The plastic canopy of our spraying drone needs four small brackets to hold it to the floor plate. That makes 2,000 a year.

Take as datum the line where the floor's top face meets the canopy's inner wall. The floor is flat, with a 3.4 mm hole 11 mm inboard of that line. The wall leans inward by 3° from upright, and has a 3.4 mm hole 13 mm up its slope. Both holes lie in one plane square to the wall.

An M3 screw comes up through the floor and another comes in through the canopy. Nobody can reach inside to hold a nut once the canopy is on, and depots take it off often.

The canopy weighs about 0.3 kg. A 10 g knock in a pickup therefore puts 7 N on each bracket, in any direction. Some spray mist and wash water may reach it.

An L of 1.5 mm 5052-H32 sheet does this: laser-cut flat, then bent once to match the wall's 3° lean, so the canopy isn't pulled out of shape. This alloy bends without cracking at the 1.5 mm inside radius.

Since no hand can reach inside, each leg has a 4.2 mm hole for a self-clinching M3 nut. Steel threads also outlast tapped 1.5 mm aluminium when the canopy comes off often.

The bracket is 12 mm wide, which leaves 3.9 mm beside each hole. The foot is 18 mm long and the upright 20 mm, so 7 mm remains from each hole's centre to the free end. The nuts' 6.3 mm bodies stay clear of the bend.

Seven newtons at 13 mm is 91 N mm. On 12 x 1.5² / 6 = 4.5 mm³ that is 20 MPa at the bend, about a tenth of yield.

The model, in build123d:

```python
"""Canopy bracket. x = 0 is the heel on the canopy's inner wall."""

import math
from build123d import *

ARM_Z = 431
CANOPY_DRAFT = 3
CANOPY_SCREW_Z = 419
LOWER_T = 3
ROOT_CLAMP = (8, 62, 50)
LOWER_Z = ARM_Z - ROOT_CLAMP[2] / 2 - LOWER_T
FLOOR_Z = LOWER_Z + LOWER_T
EAR_T, EAR_W, EAR_FOOT, EAR_H, EAR_HOLE = 1.5, 12, 18, 20, 11
CLINCH = {3: (4.2, 6.3, 1.5), 4: (5.4, 7.9, 2)}  # self-clinching nuts: hole, body, height

lean = math.radians(CANOPY_DRAFT)
wall = Plane((0, 0, 0), x_dir=(0, 1, 0), z_dir=(math.cos(lean), 0, math.sin(lean)))
with BuildPart() as bracket:
    with BuildSketch(Plane.XZ) as side:
        heel = -EAR_T / math.tan(math.pi / 4 - lean / 2), EAR_T
        top = -EAR_H * math.sin(lean), EAR_H * math.cos(lean)
        Polygon((-EAR_FOOT, 0), (0, 0), top, (top[0] - EAR_T * math.cos(lean), top[1] - EAR_T * math.sin(lean)),
                heel, (-EAR_FOOT, EAR_T), align=None)
        fillet(side.vertices().sort_by_distance((*heel, 0))[0], EAR_T)
        fillet(side.vertices().sort_by_distance((0, 0, 0))[0], 2 * EAR_T)
    extrude(amount=EAR_W / 2, both=True)
    with Locations((-EAR_HOLE, 0, 0), wall.location * Pos(0, CANOPY_SCREW_Z - FLOOR_Z)):
        Cylinder(CLINCH[3][0] / 2, 3 * EAR_T, mode=Mode.SUBTRACT)

result = bracket.part
```
